The healthy hand wears a soft control glove, and its wearer pulls it on by the cuff. The cuff's cut edge needs a firm finish.

- The cuff is a flat tube of 2 mm cloth, 75 × 40 mm outside with 12 mm corners. Datum: its open end, at the middle of the palm side.
- The cuff's own seam is on the palm side, 23 mm to one side of the datum.
- The finish must not narrow the opening, and must bend with the cuff.
- A wrap round the hand ends 15 mm from the cuff's end; stay clear of it.
- 30,000 a year, used indoors against the wrist.

The opening may not shrink, so the binding lies on the outside only, with its edge flush with the cuff's end. It is a die-cut cloth strip 1 mm thick, half as thick as the cuff, so the hem gets firmer but still bends.

At 7 mm wide it takes one row of zigzag stitches, 4 mm wide, and leaves 8 mm to the wrap.

The strip is 212 mm long and closes round the cuff with a gap of 0.5 mm, so its ends do not pile up. I put this joint 23 mm from the middle on the side away from the cuff's own seam. The two weak places are then 46 mm apart, and a pull on the cuff never finds both together.

The part in FreeCAD (millimetres):

```python
"""Cuff binding. The origin is the middle of the ring, with the cuff along Y and its palm side down.
The brief's datum, on the cuff's outside at its open end, is at (0, 3.5, -20); the cuff's own seam is at x = -23."""

import FreeCAD as App
import Part
from FreeCAD import Vector

MIRROR_W = 75
MIRROR_H = 40
MIRROR_R = 12
BINDING = 7
BINDING_T = 1
MIRROR_SEAM = 23


def rounded_block(wide, high, radius, width):
    """A block centred on the origin, with its four edges along Y rounded."""
    block = Part.makeBox(wide, width, high, Vector(-wide / 2, -width / 2, -high / 2))
    corners = [e for e in block.Edges if e.BoundBox.XLength < 1e-3 and e.BoundBox.ZLength < 1e-3]
    return block.makeFillet(radius, corners)


def ring(wide, high, radius, thickness, width, seam=0):
    """A band closed to a flat ring of these outside sizes, with its seam underneath at x = seam."""
    gap = 0.25
    outside = rounded_block(wide, high, radius, width)
    inside = rounded_block(wide - 2 * thickness, high - 2 * thickness, radius - thickness, width)
    slit = Part.makeBox(2 * gap, width, 2 * thickness, Vector(seam - gap, -width / 2, -high / 2 - thickness / 2))
    return outside.cut(inside).cut(slit)


piece = ring(MIRROR_W + 2 * BINDING_T, MIRROR_H + 2 * BINDING_T, MIRROR_R + BINDING_T, BINDING_T, BINDING, MIRROR_SEAM)

result = piece.removeSplitter()
Part.show(result)
```
